- Where cables leave a robot joint's turning centre tube for its fixed circuit board, something must hold them still and keep them off the moving parts.
- Datum: joint centre; the board's rear face is at z = −96.2 and further back is more negative. Angles are about z.
- Turning parts: an encoder ring, 56 mm across, and the tube, bore 21. Both end at z = −101.
- Fixed points: two M3 screws through the board at radius 45, at 110° and 290°.
- Cables: two power cores of 3 mm leave toward −37°, five signal wires of 1.1 mm toward 6°. Cable ties 2.5 wide and 1 thick will hold them.
- The tube turns up to 175° each way, and the cables twist inside it.
- Insulating; free room back to z = −120.
- 400 pieces yearly.

One piece has to bridge a spinning ring, line a turning tube and anchor two bundles. The tie passages are open toward the ring, so a two-part mould could form them without slides, but 400 pieces a year would be slow to repay the tool. So I sinter it in PA12, which also insulates and is smooth after tumbling.

Two feet, 2 thick, sit under the existing board screws. Short legs carry a 1.2 mm plate over the encoder ring, 0.8 clear of its back and its rim.

From the plate a bush reaches 6 mm into the tube. It is 19.8 outside, 0.6 clear all round, and 17.8 inside. The twisting cables touch nylon there, not the tube's turning edge, and the mouth toward the board's wiring is rounded 1.5. That rounding runs out to 10.4 from the axis, so the power saddle starts at 10.45. If it stood 2 further in, it would lie across the rounding and jut 0.45 into the bore, and the power cores would bend over its edge and could chafe. Its inner top edge is rounded 1, for cores that are pulled tight.

Two saddles, each 8 wide and 6.5 long, lie along the cables' ways, with slots beneath for the ties. The signal saddle is 3.2 high and the power saddle 1.3, which brings both bundles level on top.

CAD program (FreeCAD, mm):

```python
"""Large harness guide. Stands still on the board's screws. Its plate covers the turning magnet ring, its bush lines the turning tube's mouth, and the harness is tied to its saddles."""

import math

import FreeCAD as App
import Part
from FreeCAD import Vector

# skin
front = 52  # where the band begins
band = 46
# coupling of a spigot in a socket
socket_depth = 16
# crossed roller bearing
roller_w = 13
hub_web = 13
plate_t = 5
# strain wave cup set
spline_w = 17
cup_l = 28.6
gear_m = 6
# frameless motor
stack = 25
winding = 6.5
shield_t = 5
# motor shaft and cable tube
bearing_back = 16.5  # from the gear's seat
tube_bore = 21
# brake and drive board
brake_h = 20
output_ring_od = 56
board_d = 112
board_pcd = 90
# terminals and harness
terminal_pitch = 10
lug_l = 15  # from the hole to the barrel's end
core = 3  # a power core of the harness

LEAD_IN = 0.5
RING_FLANGE = 3
SHIELD_PILOT = 2
STANDOFF_L = 6
BOARD_SCREW_AT = 110
BOARD_T, BOARD_SCREW_HOLE, MAGNET_T, MAGNET_GAP = 1.6, 3.2, 3.4, 1.4
HARNESS_PLUG_AT = 6
TERMINALS_AT = -31.5
POST_INSET = 4.7  # from the board's rim
SIGNAL_D = 1.1
STRAND_GAP = 0.3
GUIDE_T, GUIDE_GAP, GUIDE_LEG, GUIDE_FOOT_W, GUIDE_FOOT_T = 1.2, 0.8, 1.7, 8, 2
BUSH_WALL, BUSH_GAP, BUSH_DEPTH, BUSH_ROUND = 1, 0.6, 6, 1.5  # the guide's bush in the cable tube
SADDLE_L, SADDLE_T, SADDLES_AT, SIGNALS_IN_BUSH = 6.5, 1.3, (16.5, 14), (1.5, 1.9)  # for the signal wires and the power cores, clear of the bush's rounded mouth
SADDLE_ROUND = 1  # the power saddle's top edge toward the bush
STRAP_W = 2.5
STRAP_T = 1
STRAP_ROOM = 1

terminal_r = board_d / 2 - POST_INSET
terminal_angles = [TERMINALS_AT + k * math.degrees(terminal_pitch / terminal_r) for k in (-1, 0, 1)]  # plus through the tube, return, plus through the port
strand_pitch = core + STRAND_GAP
saddle_w = core + 5
# levels along the axis, from the output back
z_out = front + band
z_floor = z_out - socket_depth
z_web = z_floor - hub_web
z_ring = z_web - 1
z_roller_front = z_ring - gear_m - RING_FLANGE
z_roller = z_roller_front - roller_w
z_cup = z_roller - plate_t
z_spline = z_cup - cup_l
z_seat = z_spline - spline_w
z_bearing = z_seat - bearing_back
z_stack = z_bearing - 1.5 - winding
z_winding = z_stack - stack - winding
z_can_end = z_winding - 1 - SHIELD_PILOT
z_shield = z_can_end - shield_t
z_brake = z_shield - brake_h
z_board = z_brake - STANDOFF_L - BOARD_T
z_tube_end = z_board - MAGNET_GAP - MAGNET_T
z_guide = z_tube_end - GUIDE_GAP - GUIDE_T

X, Z = Vector(1, 0, 0), Vector(0, 0, 1)


def slot(pitch, width, height, z):
    """A slot along x, with its round ends' centres a pitch apart."""
    a, r = pitch / 2, width / 2
    wire = Part.Wire([
        Part.LineSegment(Vector(-a, -r, z), Vector(a, -r, z)).toShape(),
        Part.Arc(Vector(a, -r, z), Vector(a + r, 0, z), Vector(a, r, z)).toShape(),
        Part.LineSegment(Vector(a, r, z), Vector(-a, r, z)).toShape(),
        Part.Arc(Vector(-a, r, z), Vector(-a - r, 0, z), Vector(-a, -r, z)).toShape(),
    ])
    return Part.Face(wire).extrude(Vector(0, 0, height))


def guide_runs():
    """The ways of the signal wires and of the power cores over the guide's back: from their places in the bush, with x toward plug and lugs and z toward the cap."""
    runs = ((HARNESS_PLUG_AT, SIGNALS_IN_BUSH, board_d / 2), (sum(terminal_angles[:2]) / 2, (0, -strand_pitch), terminal_r - lug_l))
    places = []
    for angle, (x, y), end in runs:
        heading = math.degrees(math.atan2(-y, end - x))
        start = App.Placement(Vector(x, y, z_guide), App.Rotation(Z, heading) * App.Rotation(X, 180))
        places.append(App.Placement(Vector(0, 0, 0), App.Rotation(Z, angle)) * start)
    return places


def guide_saddles():
    return [run * App.Placement(Vector(at, 0, 0), App.Rotation()) for run, at in zip(guide_runs(), SADDLES_AT)]


def circles(shape, radius, z):
    return [e for e in shape.Edges
            if isinstance(e.Curve, Part.Circle) and abs(e.Curve.Radius - radius) < 0.01 and abs(e.CenterOfMass.z - z) < 0.01]


bush, under, leg = tube_bore - 2 * BUSH_GAP, z_guide + GUIDE_T, output_ring_od / 2 + GUIDE_GAP
bore, end = bush - 2 * BUSH_WALL, z_tube_end + BUSH_DEPTH

# plate, legs and feet, along x and then turned to the board's screws
leg_end = leg + GUIDE_LEG
legs = Part.makeBox(2 * leg_end, GUIDE_FOOT_W, z_board - z_guide, Vector(-leg_end, -GUIDE_FOOT_W / 2, z_guide))
feet = slot(board_pcd, GUIDE_FOOT_W, GUIDE_FOOT_T, z_board - GUIDE_FOOT_T)
for x in (-board_pcd / 2, board_pcd / 2):
    feet = feet.cut(Part.makeCylinder(BOARD_SCREW_HOLE / 2, GUIDE_FOOT_T, Vector(x, 0, z_board - GUIDE_FOOT_T)))
plate = Part.makeCylinder(output_ring_od / 2, GUIDE_T, Vector(0, 0, z_guide))
guide = legs.multiFuse([feet, plate]).rotated(Vector(0, 0, 0), Z, BOARD_SCREW_AT)
guide = guide.cut(Part.makeCylinder(leg, z_board - under, Vector(0, 0, under)))

# bush
guide = guide.fuse(Part.makeCylinder(bush / 2, end - z_guide, Vector(0, 0, z_guide)))
guide = guide.cut(Part.makeCylinder(bore / 2, end - z_guide, Vector(0, 0, z_guide))).removeSplitter()
guide = guide.makeFillet(BUSH_ROUND, circles(guide, bore / 2, z_guide))
guide = guide.makeFillet(LEAD_IN, circles(guide, bore / 2, end))

# saddles, each over a passage for its strap
strap_l, strap_w = STRAP_W + STRAP_ROOM, saddle_w + 2 * STRAP_T + STRAP_ROOM
for saddle, strand in zip(guide_saddles(), (SIGNAL_D, core)):
    passage = Part.makeBox(strap_l, strap_w, GUIDE_T, Vector(-strap_l / 2, -strap_w / 2, -GUIDE_T))
    block = Part.makeBox(SADDLE_L, saddle_w, SADDLE_T + core - strand, Vector(-SADDLE_L / 2, -saddle_w / 2, 0))
    guide = guide.cut(passage.transformed(saddle.toMatrix()))
    guide = guide.fuse(block.transformed(saddle.toMatrix())).removeSplitter()
power_edge = guide_saddles()[1].multVec(Vector(-SADDLE_L / 2, 0, SADDLE_T))
guide = guide.makeFillet(SADDLE_ROUND, [e for e in guide.Edges if e.CenterOfMass.distanceToPoint(power_edge) < 0.01])

result = guide
Part.show(result)
```
